Two short posts in the bottom of each battery rack carry the beam under the modules and take the screws of the panels in front; at two racks a container that is 800 a year, in a dry room. From the top of the floor beam, the upper beam's underside is 382 mm higher; both beams are 40 mm deep with their faces in line, and a post carries up to half a column of eight 108 kg modules, 8 x 108 x 9.81 / 2 = 4.2 kN. Panels meet in front of the post's middle, each held by removable M6 screws 10 mm from it: flat panels at heights of 120, 235 and 350 mm, and beside one of the posts a switch box at 235 and 301 mm with an apron at 120 mm.

The screws decide this post, not the weight. It is a 382 mm length of S235 tube, 60 x 40 x 6 mm, sawn, tapped and welded between the beams. Across the screw holes about 890 mm² remains, so 4.2 kN gives only 5 MPa.

The tube is closed once welded in, and no nut can be held inside. A 6 mm wall gives an M6 thread six turns; 3 mm would give three.

Two screw lines 20 mm apart need a flat face. The tube's corners have a 12 mm radius, so a 40 mm wide tube would be flat over only 16 mm. At 60 mm it is flat over 36 mm. The depth of 40 mm matches the beams.

Each line has all four heights, 120, 235, 301 and 350 mm. Some threads stay empty, but one post fits both places.

The model, in build123d:

```python
"""Stub upright."""

from build123d import *

def grid(us, vs):
    return [(u, v) for u in us for v in vs]


def pair(apart, middle=0):
    return (middle - apart / 2, middle + apart / 2)


def span(ends):
    return ends[1] - ends[0]


def mid(ends):
    return (ends[0] + ends[1]) / 2


FLOOR = 215
RACK_X = (9845, 11200)
COLUMN = 445
RACK_TUBE = 40
TAPPED_WALL = 6
UPRIGHT_W = 60
RACK_W = span(RACK_X)
END_UPRIGHT_X = (RACK_W - RACK_TUBE) / 2
TIER_BEAM_Z = (637, 662)
STUB_X, SCREW_IN = (-COLUMN / 2, 137.5), UPRIGHT_W / 2 - RACK_TUBE / 2  # screws lie SCREW_IN to each side of a wide upright's middle
BLANK_SCREW_Z = (375, 490, 605)
BOX_X, BOX_Z = mid((STUB_X[1] + SCREW_IN, END_UPRIGHT_X)), 412
BOX_H = 222
BOX_SCREWS = grid(pair(2 * (END_UPRIGHT_X - BOX_X)), pair(66, BOX_H / 2))
LOWER_SCREW_Z = sorted({*BLANK_SCREW_Z, *(BOX_Z + z for _, z in BOX_SCREWS)})
STUB_Z = (FLOOR + RACK_TUBE, TIER_BEAM_Z[0])
CUT = Mode.SUBTRACT


def front(y):
    """The plane at y for sketches in (x, z); it looks toward -y."""
    return Plane.XZ.offset(-y)


def hollow(w, h, wall):
    """Section of a rectangular tube, one corner at the origin."""
    with BuildSketch() as section:
        with Locations((w / 2, h / 2)):
            RectangleRounded(w, h, 2 * wall)
            RectangleRounded(w - 2 * wall, h - 2 * wall, wall, mode=CUT)
    return section.sketch


def drill(plane, spots, d, depth=None):
    with Locations(*[plane * Pos(*spot) for spot in spots]):
        Hole(d / 2, depth)


width = UPRIGHT_W
heights = STUB_Z
screw_z = LOWER_SCREW_Z

with BuildPart() as upright:
    extrude(Pos(-width / 2, 0) * hollow(width, RACK_TUBE, TAPPED_WALL), span(heights))
    drill(front(0), grid(set(pair(width - RACK_TUBE)), [z - heights[0] for z in screw_z]), 6, TAPPED_WALL + 1)

result = upright.part
```
